Design the link between a robot's elbow and the drive that rolls its wrist. Datum: the elbow's end face and axis. The elbow offers a 66 mm register bore 3.5 deep, four M6 threads on a 76 circle at 45°, and a 4 mm reamed hole 40.3 out at 0°.

The drive's output face must lie 109 ahead of the datum. The drive seats on a face 46 behind its output, with a 60 mm spigot 3 long, a 79 mm flange and six M4 screws on a 71 circle, the first at 0°. Its motor reaches back through the elbow face, within a 58.5 mm circle.

Wire plugs up to 18 wide and 8.5 high pass at 90°, 40.3 out, before the drive goes in. The wires then roll round the drive inside a sleeve of 91.8 outside diameter. A turning ring of 96 diameter begins 81.5 ahead. Worst loads: 82 N m bending, 43 N m twist. 100 a year.

The wires' sleeve sets the bore at 92 mm, and the turning ring sets the outside at 96. That leaves a 2 mm wall. At 82 N m it sees 82,000 / 13,600 = 6 MPa, so strength isn't the issue; the two joints are.

Each joint gets an inner flange. The rear one is 11 thick, and 10 under the M6 heads. The front one is 13 thick, so that the M4 threads, 9.5 deep, end blind. Between them the tube is hollowed to 92. Four 10.5 mm holes through the front flange let the M6 screws and their key reach the rear one.

A 26 x 9.4 slot through both flanges passes the plugs and stays clear of the outer wall. A pressed dowel clocks the tube, and a notch in the front rim marks the zero.

It is turned from thick-walled 6061-T6 tube. Register and drive bore are cut in one chucking, which keeps elbow and drive in line. Slot and holes are milled from the ends.

CAD program (FreeCAD, mm):

```python
"""Forearm tube. z runs forward along its axis, and the elbow's end face, the datum, lies at z = 60."""

import math
import FreeCAD as App
import Part
from FreeCAD import Vector

FIT = 0.04  # play of a pilot, off the shaft
PIN_PRESS = 0.02  # off the hole of a dowel
LEAD_IN = 0.5
PITCH = {3: 0.5, 4: 0.7, 5: 0.8, 6: 1, 8: 1.25, 10: 1.5}
TAP_DRILL = {3: 2.5, 4: 3.3, 5: 4.2, 6: 5, 8: 6.8, 10: 8.5}
CLEAR = {3: 3.4, 4: 4.5, 5: 5.5, 6: 6.6, 8: 9, 10: 11}
DRILL_POINT = 140

# A housed cup-type strain wave unit; flange_screws: thread, circle, count, first angle
GEAR_17 = {"size": 17, "length": 37, "flange_screws": (4, 71, 6, 0)}
# A servo motor's flange size
FRAME_40 = {"adapter_t": 12}
SPIGOT_H = 3
ADAPTER_SPIGOT = {25: (84, 5), 20: None, 17: (60, 3), 14: (56, 3)}  # diameter, height; size 20 centres on its rim
DOWEL = (4, 8)
ZERO_MARK = (3, 5, 1)  # width, length, depth of the notches that line up across each joint at its zero
SMALL_WAY = (26, 9.4)


def adapter_flange_t(gear, frame):
    return frame["adapter_t"] - (ADAPTER_SPIGOT[gear["size"]] or (0, 0))[1]


def seat_behind_output(gear, frame):
    """From a reducer's output face back to the ledge that its adapter lies on."""
    return gear["length"] + adapter_flange_t(gear, frame)


NOSE_X = 60
NOSE_BORE = 66
TUBE_R = 48
TUBE_END = 141
TUBE_GUARD_R = 46
TUBE_FLANGE_T = 10
TUBE_CIRCLE = 76
J4_LOOM_R = 40.3
J4_FACE = 169
TUBE_SEAT = J4_FACE - seat_behind_output(GEAR_17, FRAME_40)


def polar(r, degrees):
    return r * math.cos(math.radians(degrees)), r * math.sin(math.radians(degrees))


def ring(d, count, first=0):
    return [polar(d / 2, first + 360 * k / count) for k in range(count)]


def up(z):
    return App.Placement(Vector(0, 0, z), App.Rotation())


def down(z):
    return App.Placement(Vector(0, 0, z), App.Rotation(Vector(1, 0, 0), 180))


# A set of like holes is (kind, face, spots, d, depth, through); the face looks out of the metal.
# kind: drill, ream, tap or seat (flat-bottomed).
def drill_depth(kind, d, depth, through):
    """To the end of the full diameter."""
    if through or kind not in ("tap", "ream"):
        return depth
    return depth + (2 * PITCH[d] if kind == "tap" else 1)


def bolt_circle(kind, face, screws, depth, through=True, d=None):
    thread, circle, count, first = screws
    return kind, face, ring(circle, count, first), d or (thread if kind == "tap" else CLEAR[thread]), depth, through


def zero_mark(face, r, angle):
    """A half-round notch in the rim of a round face"""
    width, length, depth = ZERO_MARK
    return "seat", face, [polar(r + width / 2 - depth, angle)], width, length, False


TUBE_SCREWS, TUBE_PIN = (6, TUBE_CIRCLE, 4, 45), [(J4_LOOM_R, 0)]
TUBE_HOLES = {
    "elbow": bolt_circle("drill", down(NOSE_X), TUBE_SCREWS, TUBE_FLANGE_T),
    "elbow seats": bolt_circle("seat", up(TUBE_SEAT), TUBE_SCREWS, TUBE_SEAT - NOSE_X - TUBE_FLANGE_T, False, 10.5),
    "drive": bolt_circle("tap", up(TUBE_SEAT), GEAR_17["flange_screws"], 9.5, False),
    "pin": ("ream", down(NOSE_X), TUBE_PIN, DOWEL[0] - PIN_PRESS, DOWEL[1] / 2, False),
    "zero": zero_mark(up(TUBE_END), TUBE_R, 90),
}


def outline(points):
    """A closed face of (radius, height) points. A third number chamfers that corner."""
    corners = []
    for i, (x, z, *edge) in enumerate(points):
        p = Vector(x, 0, z)
        if edge:
            for q in (points[i - 1], points[(i + 1) % len(points)]):
                corners.append(p + (Vector(q[0], 0, q[1]) - p).normalize() * edge[0])
        else:
            corners.append(p)
    return Part.Face(Part.makePolygon(corners + corners[:1]))


def turn(points):
    """Revolves an outline of (radius, height) about z."""
    return outline(points).revolve(Vector(0, 0, 0), Vector(0, 0, 1), 360)


def drill(body, *sets):
    for kind, face, spots, d, depth, through in sets:
        r, deep = d / 2, drill_depth(kind, d, depth, through)
        core = TAP_DRILL[d] / 2 if kind == "tap" else r - 0.1
        points = [(0, 0), (r, 0), (r, -depth)]
        if deep > depth:
            points += [(core, -depth), (core, -deep), (0, -deep - core / math.tan(math.radians(DRILL_POINT / 2)))]
        else:
            points += [(0, -depth)]
        tool = turn(points)
        for x, y in spots:
            body = body.cut(tool.translated(Vector(x, y, 0)).transformed(face.toMatrix()))
    return body


def slot(size, centre):
    length, width = size
    r = width / 2
    a = length / 2 - r
    edges = [
        Part.LineSegment(Vector(-a, -r, 0), Vector(a, -r, 0)).toShape(),
        Part.Arc(Vector(a, -r, 0), Vector(a + r, 0, 0), Vector(a, r, 0)).toShape(),
        Part.LineSegment(Vector(a, r, 0), Vector(-a, r, 0)).toShape(),
        Part.Arc(Vector(-a, r, 0), Vector(-a - r, 0, 0), Vector(-a, -r, 0)).toShape(),
    ]
    return Part.Face(Part.Wire(edges)).translated(centre)


J4_WAY = Vector(0, J4_LOOM_R, NOSE_X)
TUBE_SECTION = [
    (ADAPTER_SPIGOT[17][0] / 2, NOSE_X - SPIGOT_H),
    ((NOSE_BORE - FIT) / 2, NOSE_X - SPIGOT_H, LEAD_IN),
    ((NOSE_BORE - FIT) / 2, NOSE_X),
    (TUBE_R, NOSE_X, LEAD_IN),
    (TUBE_R, TUBE_END, LEAD_IN),
    (TUBE_GUARD_R, TUBE_END, LEAD_IN),
    (TUBE_GUARD_R, TUBE_SEAT),
    (ADAPTER_SPIGOT[17][0] / 2, TUBE_SEAT, LEAD_IN),
]
TUBE_ROOM = (NOSE_X + TUBE_FLANGE_T + 1, TUBE_SEAT - 13)  # hollowed between its two flanges

tube = turn(TUBE_SECTION)
tube = tube.cut(Part.makeCylinder(TUBE_GUARD_R, TUBE_ROOM[1] - TUBE_ROOM[0], Vector(0, 0, TUBE_ROOM[0])))
tube = tube.cut(slot(SMALL_WAY, J4_WAY).extrude(Vector(0, 0, TUBE_SEAT - NOSE_X)))
tube = drill(tube, *TUBE_HOLES.values())

result = tube
Part.show(result)
```
